- Closes the undriven end of a vacuum robot's brush roller and carries its bearing pin.
- Datum: the roller core's end face.
- Core: PA6 tube, 19 mm outside, with a hexagon bore 10 mm across flats. A rubber sleeve round it is 21.4 mm across; its blades reach 38.8 mm.
- Pin: steel, 3 × 12 mm, on the axis. It must stand 5 mm out of the cap to reach its bush.
- The fixed bearing block's face is 1.9 mm from the datum.
- Hair winds along the roller at 1,100 rpm and must be kept from the pin.
- A jam can put 10 N across the pin, about 2 mm outside the cap.
- The cap stays in for the roller's life; 150,000 a year.

Hair is the main enemy here, so the cap is a disc as well as a plug. The disc is 30 mm across, 4.3 mm beyond the sleeve all round, and hair has to climb over it to reach the pin. At 1.8 mm thick it clears the fixed block by 0.1 mm.

Under the disc, a hexagon plug 10.1 mm across flats presses into the 10 mm bore. Its first 3 mm are straight and hold the grip. The remaining 5 mm taper with the mould's draft, but that alone would leave 9.995 mm at the tip. That is 0.005 mm under the bore, less than mouldings vary, so the plug might not start. A 0.5 mm chamfer all round therefore brings the tip down to 9.0 mm, which enters the bore with 0.5 mm to spare on every side.

The pin's hole is 2.96 mm and 7 mm deep, which leaves 5 mm standing out. Most of that grip lies inside the plug, where the core's wall backs it up against the 10 N from a jam.

PA6 is tough enough to stay pressed in a PA6 core and to hold a pressed pin. The shape pulls straight out of a plain two-part mould.

The model, in CadQuery:

```python
"""Idle cap."""

import math
import cadquery as cq

THIN = 1.8
DRAFT = 0.6
CORE_BORE_AF = 10
ROLLER_PIN = 3
ROLLER_PIN_IN = 7

PLUG_CORNERS = (CORE_BORE_AF + 0.1) / math.cos(math.radians(30))


def roller_cap():
    """A hair shield on z = 0 with a hexagon plug under it."""
    shield = cq.Workplane("XY").circle(30 / 2).extrude(THIN)
    plug = cq.Workplane("XY", origin=(0, 0, -3)).polygon(6, PLUG_CORNERS).extrude(3)
    tip = (
        cq.Workplane("XY")
        .polygon(6, PLUG_CORNERS)
        .extrude(5, taper=DRAFT)
        .rotate((0, 0, 0), (1, 0, 0), 180)
        .translate((0, 0, -3))
    )
    return shield.union(plug).union(tip)


cap = (
    roller_cap()
    .faces("<Z")
    .edges()
    .chamfer(0.5)  # starts the plug in the core's bore
    .faces(">Z")
    .workplane(origin=(0, 0, THIN))
    .hole(ROLLER_PIN - 0.04, ROLLER_PIN_IN)
)

result = cap
```
